Each of the twelve slots in a motor's core needs insulation between bare steel and winding: 240,000 pieces a year. The motor runs from a 200 V drive, to class B, with the winding near 100 °C; 3 s of peak torque add 45 K.

The slot lies between two teeth 2.5 mm wide, 30° apart. It runs from 10.8 to 16 mm from the axis, measured along the teeth, with 0.2 mm radii in its two outer corners. Its mouth toward the bore is 1.6 mm wide, and a needle needing 1.0 mm passes through it with the wire. The core is 16.8 mm long. At each end lies a plastic plate 1.5 mm thick with the same slot openings, and cheeks on it cover the slot's edges. After winding, a flat strip closes the mouth from inside. Every tenth of a millimetre of thickness costs room for copper.

The weak places in slot insulation are joints and the edges of the steel, so I line the slot with one unbroken film. It follows both flanks and the bottom and turns in behind the mouth. Its edges stop 1.2 mm apart, so they lap 0.2 mm past each steel corner and still let the needle through. The closing strip then rests on these lips.

The length is 19.8 mm: the core plus 1.5 mm at each end, right through the end plates. No seam between plate and core faces the wire, and the plates' cheeks keep the film from sliding out.

Polyester meets class B, which allows 130 °C in steady running. A peak takes the winding to 145 °C, 15 K above that. If ageing doubles with each 10 K, the film then ages nearly three times as fast as at 130 °C, but only for seconds, and it melts only near 250 °C. A thickness of 0.19 mm holds its folded shape while leaving the slot to the copper. The blank is die-cut and folded warm. Its outer corners have 0.38 mm radius, larger than the slot's, so it lies against the flanks instead of riding on the corners.

CAD program (FreeCAD, mm):

```python
"""Slot liner. One unbroken film round the slot on +X, from lip to lip and right through the stack and both insulators."""

import math
import FreeCAD as App
import Part
from FreeCAD import Vector

TEETH, SHEET, SHEETS = 12, 0.35, 48
TOOTH_W = 2.5
TIP = 10.8
ROOT = 16
FILM_T = 0.19
LINER_PLAY = 0.01
LINER_MOUTH = 1.2
END_T = 1.5
STACK = SHEET * SHEETS
TOOTH_PITCH = 360 / TEETH


def polar(r, angle):
    return (r * math.cos(math.radians(angle)), r * math.sin(math.radians(angle)))


def slot_corners(inset=0.0):
    """One slot, about +X, drawn in from the iron by inset."""
    c, s = polar(1, TOOTH_PITCH / 2)
    flank = TOOTH_W / 2 + inset
    half = [(u * c + flank * s, u * s - flank * c) for u in (TIP + inset, ROOT - inset)]
    return [((TIP + inset) / c, 0), *[(x, -y) for x, y in half], ((ROOT - inset) / c, 0), *half[::-1]]


LINER = LINER_PLAY + FILM_T
LINER_L = STACK + 2 * END_T


def slot_prism(inset, radius):
    """The slot drawn in by inset, as long as the liner, with its corners rounded."""
    points = [Vector(x, y, 0) for x, y in slot_corners(inset)]
    prism = Part.Face(Part.makePolygon(points + points[:1])).extrude(Vector(0, 0, LINER_L))
    corners = [e for e in prism.Edges if e.BoundBox.ZLength > LINER_L / 2]
    return prism.makeFillet(radius, corners)


inside = slot_prism(LINER, FILM_T)
wall = slot_prism(LINER_PLAY, 2 * FILM_T)
mouth = Part.makeBox(TIP + ROOT, LINER_MOUTH, LINER_L, Vector(-(TIP + ROOT) / 2, -LINER_MOUTH / 2, 0))
liner = wall.cut(inside).cut(mouth)

result = liner
Part.show(result)
```
